When a vacuum switch breaks 25 kA, metal vapour flies off its 62 mm contacts, and this floating screen must catch it before it coats the alumina tube of 98 mm bore. Measured from the contacts' meeting plane, a copper flange 1.2 mm thick holds it by a collar of 90.1 mm bore that ends 9 mm below, with a 30 degree cone leading into the collar from above. End screens begin 64.6 mm away on both sides, a 54 mm hood moves on the axis, and 11 mm of clearance to all of these and to the contacts is needed at 95 kV; 5,000 a year.

The screen has to take heat and splashes, and its ends face high voltage. Soft oxygen-free copper spreads the heat and can be rolled, so a sawn length of 90 mm tube with a 1.5 mm wall does the job without drawing dies.

Its 87 mm bore leaves 12.5 mm to the contacts. The finished length is 104 mm, which leaves 12.6 mm to each end screen.

A bare sawn edge would concentrate the field. Both rims are therefore rolled inward through 270 degrees into curls 6 mm across, until the cut edge faces the wall. The mouths are then 78 mm wide, 12 mm clear of the hood.

Two beads are rolled outward once the tube is in its flange. One rests on the cone and the other closes under the collar, so the tube stays put until it is brazed.

The model, in build123d:

```python
"""Vapour shield."""

from math import radians, tan
from build123d import *

VAPOUR_D, VAPOUR_H, VAPOUR_T = 90, 104, 1.5
VAPOUR_CURL, CURL_ANGLE = 6, 270  # both rims are rolled in until the cut edge faces the wall
BEAD_H, BEAD_BEND = 1.5, 2.5  # rolled out above and below the centre flange's collar
SEAT_ANGLE = 30
SEAT_DEPTH = 9

wall, end = (VAPOUR_D - VAPOUR_T) / 2, (VAPOUR_H - VAPOUR_CURL) / 2
flank, curl = BEAD_H / tan(radians(SEAT_ANGLE)), (VAPOUR_CURL - VAPOUR_T) / 2
beads = [point for z in (-SEAT_DEPTH - flank, 0) for point in ((wall, z - flank), (wall + BEAD_H, z), (wall, z + flank))]
with BuildPart() as shield:
    with BuildSketch(Plane.XZ):
        with BuildLine():
            FilletPolyline((wall, -end), *beads, (wall, end), radius=BEAD_BEND)
            for way in (1, -1):
                JernArc((wall, way * end), (0, way), curl, way * CURL_ANGLE)
        trace(line_width=VAPOUR_T)
    revolve(axis=Axis.Z)

result = shield.part
```
